- Closes the rear of a robot joint over its circuit board; comes off for service.
- Datum: joint axis z. The housing's rim is 120 mm outside and 112 inside. Its plane crosses the axis at z = 48 and rises 14° to one side.
- Foam on the rim, 3 wide and 2 thick, must be squeezed to 1.4.
- Four posts with M3 threads stand on a 99 circle, at 45° to the slope, their tops at z = 76.
- Board, 104 diameter, and wires reach up to z = 77.
- Splashing water, knocks from people; no load from the arm.
- 600 needed yearly, from a tool under €25,000.

The cap carries no arm load, so 2 mm of ABS is enough. At 600 a year, a simple two-part mould pays; it parts along the slanted edge, and the sides have 0.7° of draft.

The inside top lies at z = 80, 3 mm over the wires. The screw bosses land on the posts at z = 76, which fixes the gap at the rim: the foam is squeezed from 2 to 1.4, or 30%, however hard the screws are turned. Under each screw head 2.5 mm of plastic remains, and the heads sit in wells.

A raised band thickens the edge to about 3.3 mm, so that it stays straight on the foam between the four screws. The top is bevelled by 28° on two sides and has shallow grooves, 0.7 deep.

The model, in build123d:

```python
"""Large cap."""

import math
from build123d import *

CUT = Mode.SUBTRACT
PITCH = {2: 0.4, 2.5: 0.45, 3: 0.5, 4: 0.7, 5: 0.8, 6: 1, 8: 1.25, 10: 1.5, 12: 1.75, 16: 2}  # ISO 261 coarse
CLEAR = {2: 2.4, 2.5: 2.9, 3: 3.4, 4: 4.5, 5: 5.5, 6: 6.6, 8: 9, 10: 11, 12: 13}  # ISO 273
HUB_PRESS = 0.015  # H6/n5, ground, for the wave generator; its flat carries the torque
HUB_PLAY = 0.02  # H7/g6, ground: the brake's hub slides on by hand
BEARING_FIT = 0.01  # tight on a ball bearing's fast ring, free on the wire tube
SHOULDER_OFFSET = 140.5
WRIST_OFFSET = 102.5
RECESS = 5  # depth of the socket
BAND_STRETCH = 1.5
SLIDER_LAP = 0.5  # over the flange and over the housing's spigot
FLANGE_T = 7.5
SPANNER_PLAY = 0.5  # over the head of a standard combination spanner
COLLAR_RING = [quarter + angle for quarter in range(0, 360, 90) for angle in (16, 74)]  # degrees; a collar's screws stand in four pairs
FLANGE_RING = COLLAR_RING + [quarter + angle for quarter in range(0, 360, 90) for angle in (35, 55)]  # a large flange takes twice as many
BOARD_T = 2
CAP_WALL, CAP_SEAT_T, CAP_CROWN, CAP_BEVEL = 2, 2.5, 2.5, 28
GASKET_GAP = 1.4
BRAKE_FLANGE_T = 3
STUD = 8
SHAFT_FLAT = 0.5  # drives the wave generator and the brake's hub
ENCODER_GAP, ENCODER_T = 1.4, 3.5  # from the board, which leaves 0.5 over the reader
RING_PLAY = 0.04  # in a code ring's bore
PLATE_SPIGOT = 3
WAVE_WASHER_T = 1
BEARING_NIP, BEARING_LIP = 0.1, 2.5  # the rear bearing stands so far out of its plate; off its diameter, for the faces that clamp it
SNAP_T = 1.2
SNAP_GROOVE = 1.3
SNAP_DEEP = 0.4


class Module:
    """Sizes of a joint module. Origin where its axis meets the port's; z toward the cap, x out of the port."""

    def __init__(self, **sizes):
        self.__dict__.update(sizes)
        self.face = -self.mate - RECESS  # outer face of the output flange
        self.back = self.face + FLANGE_T
        self.gap = self.spanner + SPANNER_PLAY
        self.nose = self.back + self.gap  # front end of the housing
        self.front = self.nose + self.gap + 2 * SLIDER_LAP  # the spigot takes the whole slider
        self.pilot_d = self.port_d - 4
        self.spigot_d = self.port_d - 2
        self.band_bore = self.spigot_d - BAND_STRETCH
        self.room_d = self.barrel_d - 2 * self.wall
        self.hat = self.race + self.race_w
        self.carrier = self.hat + self.hat_t
        self.shoulder = self.carrier + self.carrier_t
        self.washer = self.carrier + self.seal[1] + 1
        self.front_bearing = self.washer + WAVE_WASHER_T
        self.land = self.front_bearing + self.bearing[2]  # the shaft's front shoulder
        self.floor = self.land - 0.5
        self.rear_bearing = self.plate - PLATE_SPIGOT - BEARING_NIP
        self.snap_ring = self.rear_bearing + self.bearing[2]
        self.groove, self.groove_d = (self.snap_ring + SNAP_T - SNAP_GROOVE, self.snap_ring + SNAP_T), self.bearing[0] - 2 * SNAP_DEEP
        self.lip_d, self.retainer_pcd = self.bearing[1] - BEARING_LIP, self.bearing[1] + 6
        self.brake = self.plate + self.plate_t
        self.board = self.brake + BRAKE_FLANGE_T + self.spacer
        self.encoder = self.board - ENCODER_GAP - self.code_face - ENCODER_T
        self.code_rings = {"motor": (self.cam_bore - 2 * SHAFT_FLAT, self.encoder), "output": (self.tube[0] + RING_PLAY, self.board + BOARD_T + ENCODER_GAP)}  # bore, z
        self.cam = (self.back + 1.5, self.back + self.spline_w)  # from and to, as for the brake's hub
        self.hub = (self.brake + 1, self.encoder)
        self.journal_d, self.seat_d = self.bearing[0] + BEARING_FIT, self.cam_bore + HUB_PRESS
        self.hub_seat_d = self.cam_bore - HUB_PLAY
        self.tube_seat = self.encoder - 1 - self.tube_bearing[2]  # the wire tube's bearing lies clear of the code ring's set screw
        self.stator_seat = self.stator_d + 0.04
        self.cap_seat = self.plate + self.ear + self.standoff
        self.post_thread = STUD - self.ear + 0.8
        self.gear_thread = self.web + 2 * PITCH[self.screw]
        self.gate = 0.37 * self.port_d  # from the port's middle toward the nose
        self.lead_hole = self.plate - PLATE_SPIGOT - 3
        self.tube_end = self.board + 7.5
        self.wire_way = (self.room_d + self.carrier_d) / 4  # radius at which the wires rise


LARGE = Module(
    name="Large", barrel_d=120, nose_d=117, wall=4, crease=-30, rim=48, slant=14, cap_top=82, cap_flat=48,
    port=68, port_d=116, mate=SHOULDER_OFFSET - 68, rib_rings=(16, 37), rib_floor=34, window=(20, 34),
    screw=4, ring=FLANGE_RING, ring_pcd=101, ring_screw=14, spanner=4, keyhole_d=8.6, twist=9, hub_d=36, hub_pcd=28,
    spline_d=85, spline_w=12, spline_pcd=77, flex_d=63, gear_screws=12, gear_screw=35,  # size 25 strain wave unit
    race=-60, race_w=20, race_d=110, race_pcd=102, hat_t=3, cam_bore=24,
    carrier_d=93, carrier_t=4, web=10, stator_d=85, stator_bore=52, stack=(-14, 12), winding=7, rotor_bore=30,
    bearing=(25, 37, 7), bearing_name="6805", inner_ring_d=28.8, preload=110, seal=(32, 4), shaft_bore=17.5,
    tube=(15, 1), tube_bearing=(15, 21, 4), tube_bearing_name="6702", tube_ring_d=17, tube_seal=(21, 3),
    plate=27, plate_t=7, plate_d=106, brake_d=71, brake_h=17, disc_d=56, brake_pcd=70, spacer=22, encoder_d=34, code_face=2,
    posts=4, post_pcd=99, standoff=45, ear=4, board_d=104, board_flat=46, power_d=2.8, terminal=(5.08, 11.2, 5),
    sockets={"port power": (37, 8), "port bus": (38, -8), "tube power": (3, -38), "wrist power": (3, -26), "tube bus": (23, -16)},
    pole=1.5, lead_d=2.3, lead_notch=10, lead_r=47, motor_plug=(3.5, 16), amps=12, peak_amps=19,
    rated=130, peak=207, speed=150)
SMALL = Module(
    name="Small", barrel_d=80, nose_d=77, wall=3, crease=-20, rim=33, slant=13, cap_top=63, cap_flat=29,
    port=50.5, port_d=76, mate=WRIST_OFFSET - 50.5, rib_rings=(11, 25), rib_floor=24, window=(16, 23),
    screw=3, ring=range(18, 360, 36), ring_pcd=63, ring_screw=12, spanner=3.5, keyhole_d=7, twist=11, hub_d=26, hub_pcd=19,
    spline_d=50, spline_w=9, spline_pcd=44, flex_d=36, gear_screws=8, gear_screw=25,  # size 14 strain wave unit
    race=-41, race_w=14, race_d=70, race_pcd=64, hat_t=2.5, cam_bore=16,
    carrier_d=57, carrier_t=3.5, web=8, stator_d=50, stator_bore=30, stack=(-10, 8), winding=4, rotor_bore=20,
    bearing=(17, 26, 5), bearing_name="6803", inner_ring_d=19.9, preload=60, seal=(23, 3), shaft_bore=10,
    tube=(8, 0.5), tube_bearing=(8, 12, 3.5), tube_bearing_name="MR128", tube_ring_d=9.4, tube_seal=(12, 3),
    plate=22, plate_t=7, plate_d=71, brake_d=39, brake_h=12, disc_d=33, brake_pcd=45, spacer=15, encoder_d=30, code_face=0,
    posts=3, post_pcd=65, standoff=32, ear=3, board_d=70, board_flat=30, power_d=1.6, terminal=(3.5, 7.6, 3.5),
    sockets={"port power": (23.5, 6), "port bus": (25, -4), "tube power": (1, -25), "tube bus": (19, -11.5)},
    pole=1.28, lead_d=1.4, lead_notch=7, lead_r=30.5, motor_plug=(3, 16), amps=1.7, peak_amps=4.2,
    rated=14, peak=34, speed=180)


def polar(r, angle):
    return r * math.cos(math.radians(angle)), r * math.sin(math.radians(angle))


def circle_of(pcd, count, start=0):
    return [polar(pcd / 2, start + 360 * k / count) for k in range(count)]


def level(z):
    return Plane.XY.offset(z)


def outline(*corners, plane=Plane.XZ):
    """A polygon. A third number chamfers that corner, or rounds it if negative."""
    with BuildSketch(plane) as sketch:
        Polygon(*[corner[:2] for corner in corners], align=None)
        for x, y, size in (corner for corner in corners if len(corner) > 2):
            vertex = sketch.vertices().sort_by_distance((x, y, 0))[0]
            chamfer(vertex, size) if size > 0 else fillet(vertex, -size)
    return sketch.sketch


def turned(*steps):
    """Half section of a round piece, from (diameter, z) corners."""
    return outline(*[(d / 2, *rest) for d, *rest in steps])


def discs(d, spots=((0, 0),), plane=Plane.XY):
    with BuildSketch(plane) as sketch:
        with Locations(*spots):
            Circle(d / 2)
    return sketch.sketch


def oblongs(w, h, r=0, spots=((0, 0),), plane=Plane.XY):
    with BuildSketch(plane) as sketch:
        with Locations(*spots):
            RectangleRounded(w, h, r) if r else Rectangle(w, h)
    return sketch.sketch


def slot(a, b, w, plane=Plane.XY):
    with BuildSketch(plane) as sketch:
        with Locations(((a[0] + b[0]) / 2, (a[1] + b[1]) / 2)):
            SlotCenterToCenter(math.dist(a, b), w, rotation=math.degrees(math.atan2(b[1] - a[1], b[0] - a[0])))
    return sketch.sketch


def holes(d, depth, spots=((0, 0),), plane=Plane.XY):
    """Holes into the face that the plane lies on."""
    extrude(discs(d, spots, plane), -depth, dir=plane.z_dir, mode=CUT)


def rim_plane(m):
    return Plane(Pos(0, 0, m.rim) * Rot(0, -m.slant, 0))


def cap_plane(m):
    return rim_plane(m).offset(GASKET_GAP)


def post_spots(m):
    return circle_of(m.post_pcd, m.posts, 180 / m.posts)


def cap_bevels(m, inset=0):
    for k in (-1, 1):
        split(bisect_by=Plane(Pos(0, k * m.cap_flat, m.cap_top) * Rot(-k * CAP_BEVEL, 0, 0)).offset(-inset), keep=Keep.BOTTOM)


def cap_skin(m):
    """The cap's outside: a drafted drum with a band along its slanted edge, two bevels and screw wells. The large one has cooling grooves, the small one a raised crown."""
    low, d = m.rim - m.barrel_d / 4, m.barrel_d
    draft = 2 * (m.cap_top - low) * math.tan(math.radians(0.7))
    with BuildPart() as band:
        revolve(turned((0, low), (d + 3, low), (d + 3 - draft, m.cap_top), (0, m.cap_top)))
        split(bisect_by=rim_plane(m).offset(5), keep=Keep.BOTTOM)
        chamfer(band.faces().sort_by(Axis.Z)[-1].edges(), 1)
    with BuildPart() as part:
        edge, ledge = d + 0.4 - draft, m.cap_top - CAP_CROWN
        crown = [(edge, ledge, -1.2), (edge - 2 * CAP_CROWN + 0.4, ledge), (edge - 2 * CAP_CROWN, m.cap_top, -1.2)]
        revolve(turned((0, low), (d + 0.4, low), *(crown if m is SMALL else [(edge, m.cap_top, -d / 30)]), (0, m.cap_top)))
        cap_bevels(m)
        add(band.part)
        split(bisect_by=cap_plane(m))
        with Locations(*[(x, y, m.cap_seat + CAP_SEAT_T) for x, y in post_spots(m)]):
            Cone(3.1, 3.3, 6, align=(Align.CENTER, Align.CENTER, Align.MIN), mode=CUT)
        if m is SMALL:  # the wells open through the crown's edge
            for angle in range(180 // m.posts, 360, 360 // m.posts):
                extrude(slot(polar(m.post_pcd / 2, angle), polar(d / 2, angle), 7, level(ledge)), 2 * CAP_CROWN, taper=-3, mode=CUT)
        else:
            for y in range(-48, 49, 6):
                end = min(math.sqrt(52 ** 2 - y ** 2), 29 if 28 < abs(y) < 42 else 52)
                for a, b in [(-end, end)] if abs(y) > 13 else [(-end, -38), (38, end)]:  # the middle stays plain
                    extrude(oblongs(2.6, b - a, spots=[(y, (a + b) / 2)], plane=level(m.cap_top)), -0.7, mode=CUT)
    return part.part


def cap_room(m):
    """The cap's inside, less the screw bosses."""
    low, d = m.rim - m.barrel_d / 4, m.barrel_d + 0.4 - 2 * CAP_WALL
    top = m.cap_top - CAP_WALL
    draft = 2 * (top - low) * math.tan(math.radians(0.7))
    with BuildPart() as part:
        revolve(turned((0, low), (d, low), (d - draft, top, 4 if m is SMALL else -1), (0, top)))
        cap_bevels(m, CAP_WALL)
        for k in range(m.posts):
            angle = (2 * k + 1) * 180 / m.posts
            extrude(slot(polar(m.post_pcd / 2, angle), polar(d / 2 + 2, angle), 9, level(m.cap_seat)), 6, taper=-2, mode=CUT)
    return part.part


m = LARGE

with BuildPart() as part:
    add(cap_skin(m))
    add(cap_room(m), mode=CUT)
    holes(CLEAR[3], 8, post_spots(m), level(m.cap_top))

result = part.part
```
